- The right lower leg of a walking robot. Datum: the knee axis and the knee hub's flat face, outboard; coordinates in mm are (down, backward).
- Hub: M5 threads in bosses 9 mm across and 6 mm long, at (−45, −23), (46, −28), (−15, −48), (20, −46) and (11, 43). The shin must come off from inboard.
- Two ankle drives at (−30, 30) and (44, 16): output faces 69 mm inboard of the hub, pilot 54 mm, six M3 on 64 mm, bodies 72 mm across and 67 mm long with plugs.
- Ankle axis at (345, 0), 29 mm inboard of the hub: a fork 33.2 mm wide inside, its floor 17 mm under the axis, on flanged bushes 10 × 12 × 9 mm.
- Ankle stops: toes up 36°, toes down 46°.
- A 3 mm cable runs down to the foot.
- Knee moment: 150 N m peak, falling to nothing at the ankle.
- 10 a year.

Drives, hub and ankle must keep their places under shock, so the shin is one piece, milled from 7075.

The head is a 68 mm deep box, open toward the hub. Its 6 mm inboard wall carries both drives, in pockets of 73 mm. The hub's screws pass through the full depth from inboard. Two of the boss holes fit closely and locate the hub; the other three have 0.5 mm more.

Below, the beam is 50 mm wide and tapers to the ankle. Five pockets from behind leave side walls of 3 mm, a front wall of 3 to 7 mm and four ribs. At the top pocket the moment is 112 N m, and the two side walls alone, 60 mm high, see 112,000 / 3,600 = 31 N/mm². A 7 mm slot through the ribs holds the cable.

The tongue is 31 mm wide, for two 1 mm bush flanges and play in the fork. Two spurs on its end land flat on the fork's floor as ankle stops.

The part in build123d (millimetres):

```python
"""Right shin: x runs down from the knee axis, z outboard, and the hub's flat face is at z = 62.
It is drawn as the left shin, with y backward, and mirrored at the end, so that y of the finished part runs forward."""

import math
from collections import namedtuple
from functools import cache
from build123d import *

SHIN = 345
SHIN_X = 33                   # the shin's middle plane, 29 inboard of the hub's face
LEFT, RIGHT = 1, -1
SIDES = {LEFT: "left", RIGHT: "right"}
RANGES = {
    "hip yaw": (-35, 35), "hip roll": (-16, 30), "hip pitch": (-25, 120), "knee": (0, 140),
    "ankle pitch": (-45, 35), "ankle roll": (-35, 30), "waist pitch": (-5, 45),
    "waist roll": (-15, 15),
    "shoulder pitch": (-45, 150), "shoulder roll": (-5, 85), "arm twist": (-90, 90), "elbow": (0, 105),
    "wrist": (-150, 150), "grip": (0, 48),
}
Thread = namedtuple("Thread", "pitch core clear head counterbore key button")
METRIC = {
    2: Thread(0.4, 1.6, 2.4, 3.8, 4.4, 1.5, 3.5), 2.5: Thread(0.45, 2.05, 2.9, 4.5, 5.5, 2, 4.7),
    3: Thread(0.5, 2.5, 3.4, 5.5, 6.5, 2.5, 5.7), 4: Thread(0.7, 3.3, 4.5, 7, 7.5, 3, 7.6),
    5: Thread(0.8, 4.2, 5.5, 8.5, 9.5, 4, 9.5), 6: Thread(1, 5, 6.6, 10, 11, 5, 10.5),
    8: Thread(1.25, 6.8, 9, 13, 14, 6, 14),
}
LEAD = 0.5                    # lead-in chamfer
Bearing = namedtuple("Bearing", "name bore outer width split")
Kit = namedtuple("Kit", "name driver bearing cable_bore board board_pcd screw lead_pcd lead_hole lead_step socket_r seal_d seal_w strip dog")
SMALL = Kit("small", "small", Bearing("6803", 17, 26, 5, 19.9), 11, 56, 44, 2.5, 44, 3.8, 14, 21, 23, 3, 0.3, 5)
Size = namedtuple("Size", "stator stator_bore stator_len rotor_len rotor_bore outer ring wall gear pilot output case_pcd case_m out_pcd out_m recess kit")
S60 = Size(60, 36, 19, 12, 25, 72, 61, 6, 17, 54, 50, 64, 3, 40, 6, 25, SMALL)       # flange ISO 9409-1-40-4-M6
LINK_GAP = 1                  # between a link on the output face and the wall that carries the drive
GROMMET_HOLE = {8: 18, 5: 12, 4: 8, 3: 8}        # by the diameter of the cable; its plugs pass the hole
BUSH_D = 12
ANKLE_DRIVES = {"upper": (-30, 30), "lower": (44, 16)}
SHIN_IN = -6
SHIN_OUT = 62
SHIN_DRUM_R = 58
SHIN_W = 50
HUB_SCREWS = [(-45, -23), (46, -28), (-15, -48), (20, -46), (11, 43)]           # from the inboard side, so that the shin comes off its hub
HUB_BOSS_D, HUB_BOSS_H, HUB_SCREW_SEAT = 9, 6, 1                 # the first two bosses fit as dowels
SHIN_SCALLOPS = [(-29, -35), (3, -46), (31, -34), (-46, -5)]     # between the hub's screws
SHIN_POCKETS = [(88, 140, -29), (143, 192, -24.5), (195, 234, -21), (237, 272, -18), (275, 312, -14.5)]     # from, to, floor
SHIN_GROMMET = (297, 4)
TONGUE_W, TONGUE_R, TONGUE_L = 31, 15, 26
ANKLE_LEN = 40
FORK_FLOOR = 17
ANKLE_OVERRUN, SPUR = 1, (10, 5)                 # two spurs of the tongue land on the floor of the fork


def ring(pcd, count, start=0, at=(0, 0)):
    """Points evenly spaced on a circle."""
    turns = [math.radians(start + k * 360 / count) for k in range(count)]
    return [(at[0] + pcd / 2 * math.cos(t), at[1] + pcd / 2 * math.sin(t)) for t in turns]


def shifted(points, by):
    return [(x + by[0], y + by[1]) for x, y in points]


def disc(d, *points):
    with BuildSketch() as sketch:
        with Locations(*(points or [(0, 0)])):
            Circle(d / 2)
    return sketch.sketch


def rect(x0, x1, y0, y1, r=0):
    with BuildSketch() as sketch:
        with Locations(((x0 + x1) / 2, (y0 + y1) / 2)):
            Rectangle(abs(x1 - x0), abs(y1 - y0))
        if r:
            fillet(sketch.vertices(), r)
    return sketch.sketch


def wrap(*stations):
    """The outline of a band laid anticlockwise round corners (x, y) and circles (x, y, r); a negative r is a hollow."""
    spots = [(Vector(s[0], s[1]), s[2] if len(s) > 2 else 0) for s in stations]
    pairs = list(zip(spots, spots[1:] + spots[:1]))
    normals = [math.atan2((b - a).Y, (b - a).X) - math.acos((ra - rb) / (b - a).length) for (a, ra), (b, rb) in pairs]

    def on(centre, r, turn):
        return centre + Vector(math.cos(turn), math.sin(turn)) * r

    with BuildSketch() as sketch:
        with BuildLine():
            for k, ((a, ra), (b, rb)) in enumerate(pairs):
                if ra:
                    sweep = (normals[k] - normals[k - 1]) % math.copysign(math.tau, ra)
                    ThreePointArc(*(on(a, ra, normals[k - 1] + sweep * f) for f in (0, 0.5, 1)))
                Line(on(a, ra, normals[k]), on(b, rb, normals[k]))
        make_face()
    return sketch.sketch


def slot(a, b, width):
    return wrap((*a, width / 2), (*b, width / 2))


def merged(*faces, less=(), within=None):
    with BuildSketch() as sketch:
        for face in faces:
            add(face)
        for face in less:
            add(face, mode=Mode.SUBTRACT)
        if within:
            add(within, mode=Mode.INTERSECT)
    return sketch.sketch


def blended(sketch, r):
    """The outline with its hollow corners rounded; with a negative r its pointed ones, as a cutter leaves a pocket."""
    outline = max(sketch.faces(), key=lambda f: f.area).outer_wire()
    return Face(outline.offset_2d(r).offset_2d(-r))


def plane_of(on):
    """The sketch plane, and whether its normal runs with the axis or against it."""
    return {"z": (Plane.XY, 1), "x": (Plane.YZ, 1), "y": (Plane.XZ, -1)}[on] if isinstance(on, str) else (on, 1)


def pad(sketch, a, b, on="z", mode=Mode.ADD):
    plane, sense = plane_of(on)
    extrude((plane.offset(sense * min(a, b)) * sketch).faces(), abs(b - a), dir=plane.z_dir * sense, mode=mode)


def pocket(sketch, a, b, on="z"):
    pad(sketch, a, b, on, Mode.SUBTRACT)


def turned(*profile, on="z", at=(0, 0), mode=Mode.ADD):
    """Revolves corners (diameter, z); a third number chamfers that corner."""
    plane, sense = plane_of(on)
    corners, points = [Vector(p[0] / 2, sense * p[1]) for p in profile], []
    for k, (p, corner) in enumerate(zip(profile, corners)):
        beside = (corners[k - 1], corners[(k + 1) % len(corners)])
        points += [corner + (q - corner).normalized() * p[2] for q in beside] if len(p) > 2 else [corner]
    origin = plane.from_local_coords(at)
    section = Plane(origin, x_dir=plane.x_dir, z_dir=-plane.y_dir) * wrap(*((p.X, p.Y) for p in points))
    revolve(section.faces(), Axis(origin, plane.z_dir), mode=mode)


def holes(points, d, a, b, on="z"):
    pocket(disc(d, *points), a, b, on)


def bore(d, mouth, floor, on="z", at=(0, 0)):
    """A seat with a lead-in."""
    inward = math.copysign(LEAD, floor - mouth)
    turned((0, mouth), (d + 2 * LEAD, mouth), (d, mouth + inward), (d, floor), (0, floor), on=on, at=at, mode=Mode.SUBTRACT)


def counterbored(points, m, face, seat, far, on="z"):
    holes(points, METRIC[m].clear, face, far, on)
    if seat != face:
        holes(points, METRIC[m].counterbore, face, seat, on)


def case_screws(size):
    return ring(size.case_pcd, 6, 30)


def case_seat(size):
    """Where the heads of a drive's case screws bear, sunk in the wall."""
    return LINK_GAP + size.case_m + 0.2


def drive_seat(size, on=Plane.XY):
    """Pilot bore and screw holes in the wall that carries a drive; on is the drive's output face."""
    bore(size.pilot, LINK_GAP + size.wall, LINK_GAP, on)
    counterbored(case_screws(size), size.case_m, LINK_GAP, case_seat(size), LINK_GAP + size.wall, on)


def shin_head():
    upper, lower = ((*at, S60.outer / 2 + 3.5) for at in ANKLE_DRIVES.values())
    return blended(merged(wrap(upper, (0, 0, SHIN_DRUM_R), lower), less=[merged(wrap(upper[:2], lower[:2], (60, 100), (-15, 110)), less=[disc(2 * upper[2], upper[:2], lower[:2])])]), 20)


def ankle_stops(axis):
    low, high = RANGES[axis]
    return low - ANKLE_OVERRUN, high + ANKLE_OVERRUN


def swung(points, turn, at=(0, 0)):
    return shifted([tuple(Vector(p).rotate(Axis.Z, turn))[:2] for p in points], at)


def spurs():
    """The end of the tongue; each spur lies flat on the fork's floor at its end of the ankle's pitch."""
    (back, front), tip = ankle_stops("ankle pitch"), ANKLE_LEN / 2 - 0.5
    spur = [(FORK_FLOOR, tip - SPUR[0]), (FORK_FLOOR, tip), (FORK_FLOOR - SPUR[1], tip), (-SPUR[1], TONGUE_R)]
    return wrap(*swung([(x, -y) for x, y in reversed(spur)], -front), (0, 0, TONGUE_R), *swung(spur, -back))


@cache
def make_left_shin():
    inner, outer, neck = SHIN_X - SHIN_W / 2, SHIN_X + SHIN_W / 2, SHIN - TONGUE_L
    beam = wrap((20, -42), (SHIN, 0, TONGUE_R), (20, 26))
    with BuildPart() as shin:
        pad(blended(merged(shin_head(), beam, Pos(SHIN, 0) * spurs()), 12), inner, outer)
        pad(shin_head(), SHIN_IN, SHIN_OUT)
        for side in SIDES:
            pocket(rect(neck, SHIN + 50, -50, 50), SHIN_X + side * TONGUE_W / 2, SHIN_X + side * SHIN_W)
        pocket(merged(disc(S60.outer + 1, *ANKLE_DRIVES.values()), merged(disc(88), within=rect(-50, 50, -50, 36.5)), disc(17, *SHIN_SCALLOPS)), SHIN_IN + S60.wall, SHIN_OUT)
        for at in ANKLE_DRIVES.values():
            drive_seat(S60, Plane((*at, SHIN_IN - LINK_GAP)))
        for start, end, floor in SHIN_POCKETS:
            pocket(rect(start, end, inner + 3, outer - 3, 8.5), floor, 40, "y")
        for side in SIDES:
            bore(BUSH_D, SHIN_X + side * TONGUE_W / 2, SHIN_X, at=(SHIN, 0))
        counterbored(HUB_SCREWS, 5, SHIN_IN, HUB_SCREW_SEAT, SHIN_OUT)
        for k, at in enumerate(HUB_SCREWS):
            bore(HUB_BOSS_D + 0.5 * (k > 1), SHIN_OUT, SHIN_OUT - HUB_BOSS_H - 1, at=at)
        pocket(slot((70, 26), (90, 34), 7), SHIN_OUT - 5, SHIN_OUT)      # cable ways
        pocket(slot((130, SHIN_X), (280, SHIN_X), 7), 10, 40, "y")
        holes([SHIN_GROMMET], GROMMET_HOLE[3], inner, outer)
    return shin.part


part = make_left_shin()

with BuildPart() as piece:
    mirror(part, Plane.XZ)

result = piece.part
```
